There is a service opening in the steel skirt at the front of our indoor pallet truck, through which a fitter reaches the gearbox. I need its cover.

The opening is 210 wide and 120 high, with 15 mm corners. The skirt is flat there and 9.5 mm thick. Taking the opening's centre as datum, it has four M8 threads, 125 mm to each side and 60 mm up and down. The cover lies on the skirt's outside and may stand out by up to 10 mm with its fixings.

It is the foremost part of the truck. Driven slowly against a flat wall, the truck pushes with 3.6 kN. Sharp corners of pallets and racks will hit it too; after such a hit it should be quick to replace. 300 a year.

A flat cover does the job: 3.04 mm S235, laser-cut and powder coated, 290 x 160 mm with 12 mm corners. It overlaps the opening by 40 mm at the sides and 20 mm above and below, and leaves 20 mm from each screw's centre to the edges.

The holes are 9 mm, so the plate drops onto its four M8 threads without fuss. With button heads 4.4 mm high it stands out by 7.4 mm in all.

Against a flat wall the four heads touch first. They sit over solid skirt, so each passes on 0.9 kN and the sheet isn't bent. A sharp corner in the middle is different: the full 3.6 kN there would dent a sheet this thin. I accept that, since a new plate goes on with four screws.

CAD program (build123d, mm):

```python
"""Nose plate, in the truck's coordinates: x across, y toward the front, z up from the floor. The opening's centre, on the skirt's outside, is (0, 1390, 275)."""

from functools import cache
from build123d import *

T3 = 3.04
CLEAR = {3: 3.4, 4: 4.5, 6: 6.6, 8: 9, 10: 11, 12: 13.5}  # clearance holes
NOSE_Y = 1390
NOSE_SCREWS = [(x, z) for x in (-125, 125) for z in (215, 335)]


def holes(points, diameter):
    """Round holes in the open sketch."""
    with Locations(*points):
        Circle(diameter / 2, mode=Mode.SUBTRACT)


def wall_at(y):
    """The upright plane across the truck at y: u is x, v is z, and it faces the forks."""
    return Plane.XZ.offset(-y)


@cache
def make_nose_plate():
    with BuildPart() as part:
        with BuildSketch(wall_at(NOSE_Y + T3)):
            with Locations((0, 275)):
                RectangleRounded(290, 160, 12)
            holes(NOSE_SCREWS, CLEAR[8])
        extrude(amount=T3)
    return part.part


result = make_nose_plate()
```
